The wash head of a plate washer hangs on a hinged arm. This is the arm's body.

Datum: hinge axis at the arm's middle; x right, y front, z up, arm lowered.

- Axle 6 mm. Fixed hinge ears: x -44.5 to -36 and 43.5 to 52; rear face y -8.3, top z 6.5.
- Brake outside the left ear: two 12 mm washers, 1.6 mm thick, squeeze this part with 175 N. Its springs and nut reach x -63.
- Deck at z -16; tower wall at x -76.
- Opens 90 degrees, then stops on the ears' rear face. In use it also dips 4.7 degrees below the datum position.
- Out of the tower, under the left side wall, come the plate's prop, an 8 mm pin with its top at z 25 (it sinks 10 mm to let the arm dip), and the carriers' driver, top z -4, which travels between y 25.5 and 191.5.
- Steel head plate: 108 mm wide, y 42.5 to 200.5, top z 51. Screws at x ±48, y 63.5 and 107.5, run on into a cover above; two more at x ±63, y 5.5.
- Load: 100 N down at x 0, y 193.5; the plate is propped at x -57, y 123.5.
- Ethanol wiping. 1,000 a year.

The arm is a moulded shell, 148 mm wide with 2.5 mm walls, open below. It hides the hinge and ties head plate and cover together.

Four ribs hang from the roof beside the ears. They are 3 mm thick at the root and about 1.8 mm at the axle, because they taper for the mould. The left outer one runs between the brake washers. The 6.1 mm axle holes are drilled from both sides afterwards, which saves slides and keeps them in line.

The rear wall has a window whose upper edge lies 8.3 mm above the axis. Raised by 90 degrees, that edge stands 8.3 mm behind it and meets the ears: the stop costs nothing. The heel is rounded to pass the deck.

The roof falls towards the front and would cut through the head plate, so it is open over 128 mm from y 113.5 on. That leaves two side horns and costs stiffness. The prop is 57 mm off the middle, so twist under 100 N is the weak point and needs testing.

The part in CadQuery (millimetres):

```python
"""Arm. Here the hinge axis lies at y 14.5, z 92, and the arm's middle at x 200; the brief counts from there."""

from math import radians, tan
import cadquery as cq

THICK = 2
WIDTH = 275
TOWER_W = 124
SKIN = 2.5
DRAFT = 0.6
CORNER = 5
ROOT_R, SHUT_OFF = 0.6, 3.5  # radius at the roots of ribs and bosses; lean of edges where the mould's halves shut on each other
NOTCH = (155, 252.5)
ARM_X = 200
ARM_W = 148
ARM_L = 228
ARM_EDGE_Z = 121
HORN_Y = 212
ARM_SEAM = (40, 158, 470)
PIVOT_Y = 14.5
PIVOT_Z = 92
AXLE_D = 6
EAR_R = 8.3
EAR_W = 8.5
ARM_Z, BLOCK_X = PIVOT_Z - PIVOT_Y, (NOTCH[0] + 0.5, NOTCH[1] - 0.5)
WASHER_T = 1.6
RIB_T = 1.9
HEAD_Z = 141
HEAD_SCREWS = [(x, y) for x in (ARM_X - 48, ARM_X + 48) for y in (78, 122)]
COVER_SCREWS = [(ARM_X - 63, 20), (ARM_X + 63, 20)]


def under(arc, inset=0):
    """All that lies under an arc of the side view."""
    y, z, r = arc
    return cq.Workplane("YZ", origin=(-100, y, z - r)).circle(r - inset).extrude(500)


def boss(x, y, zs, d=7):
    """A round boss that narrows from the first z down to the second."""
    height = zs[0] - zs[1]
    cone = cq.Solid.makeCone(d / 2, d / 2 + height * tan(radians(DRAFT)), height, cq.Vector(x, y, zs[1]))
    return cq.Workplane(obj=cone)


def arm_prism(inset=0):
    """A block with round corners that narrows upwards."""
    plan = cq.Sketch().rect(ARM_W - 2 * inset, ARM_L - 2 * inset).vertices().fillet(CORNER - inset)
    return (
        cq.Workplane("XY", origin=(ARM_X, ARM_L / 2, ARM_Z))
        .placeSketch(plan)
        .extrude(190 - ARM_Z, taper=DRAFT)
    )


def below_arm():
    """All that lies under the arm's lower edge."""
    return (
        cq.Workplane("YZ", origin=(60, 0, 0))
        .moveTo(1.3, PIVOT_Z - 5)
        .threePointArc((PIVOT_Y, ARM_Z + 0.1), (25, 82))
        .spline([(53, 101), (100, 114), (170, ARM_EDGE_Z)], tangents=[(1, 1), (1, 0)], includeCurrent=True)
        .lineTo(300, ARM_EDGE_Z)
        .lineTo(300, 0)
        .lineTo(-60, 0)
        .lineTo(-60, PIVOT_Z - 5)
        .close()
        .extrude(280)
    )


def arm_window():
    """Its upper edge is the stop of the raised arm."""
    height = PIVOT_Z + EAR_R - ARM_Z
    spread = 2 * height * tan(radians(SHUT_OFF))
    return (
        cq.Workplane("XY", origin=(sum(NOTCH) / 2, (4.2 - 40) / 2, ARM_Z))
        .rect(NOTCH[1] - NOTCH[0] + spread, 4.2 + 40 + spread)
        .extrude(height, taper=SHUT_OFF)
    )


def beyond_horns():
    """All that lies in front of the arm's two tips."""
    return (
        cq.Workplane("XY")
        .box(300, 100, 200, centered=(False, False, True))
        .rotate((0, 0, 0), (1, 0, 0), SHUT_OFF)
        .translate((50, HORN_Y, ARM_EDGE_Z))
    )


cavity = arm_prism(SKIN).intersect(under(ARM_SEAM, SKIN)).faces(">Z").edges().fillet(SKIN / 2)
arm = arm_prism().intersect(under(ARM_SEAM)).cut(cavity)

# hinge ribs; the brake grips the first
for x in (
    BLOCK_X[0] - WASHER_T - RIB_T / 2,
    BLOCK_X[0] + EAR_W + 1.2,
    BLOCK_X[1] - EAR_W - 1.2,
    BLOCK_X[1] + WASHER_T + RIB_T / 2,
):
    rib = (
        cq.Workplane("XY", origin=(x, (0.5 + 30) / 2, 160))
        .rect(3, 30 - 0.5)
        .extrude(PIVOT_Z - 7 - 160, taper=0.5)
        .intersect(under(ARM_SEAM, 1))
        .intersect(arm_prism(1))
    )
    # roots on the back wall and on the roof
    at_wall = cq.selectors.BoxSelector((x - 2, 0, 84), (x + 2, 5, 158), boundingbox=True)
    at_roof = cq.selectors.BoxSelector((x - 2, 0, 150), (x + 2, 31, 158), boundingbox=True)
    arm = arm.union(rib).edges(at_wall + at_roof).fillet(ROOT_R)

for x, y in HEAD_SCREWS + COVER_SCREWS:
    at_roof = cq.selectors.BoxSelector((x - 4.5, y - 4.5, 145), (x + 4.5, y + 4.5, 158), boundingbox=True)
    arm = (
        arm.union(boss(x, y, (165, HEAD_Z + THICK)).intersect(under(ARM_SEAM, 1)))
        .edges(at_roof)
        .fillet(ROOT_R)
    )

arm = arm.cut(below_arm()).cut(arm_window()).cut(beyond_horns())

# the gap between the horns
arm = arm.cut(
    cq.Workplane("XY", origin=(ARM_X, 128, 100))
    .box(ARM_W - 20, 240 - 128, 100, centered=(True, False, False))
)

# axle and screws
arm = arm.cut(
    cq.Workplane("YZ", origin=(TOWER_W, PIVOT_Y, PIVOT_Z)).circle((AXLE_D + 0.1) / 2).extrude(WIDTH - TOWER_W)
)
arm = arm.cut(
    cq.Workplane("XY", origin=(0, 0, HEAD_Z)).pushPoints(HEAD_SCREWS + COVER_SCREWS).circle(3.2 / 2).extrude(30)
)

result = arm
```
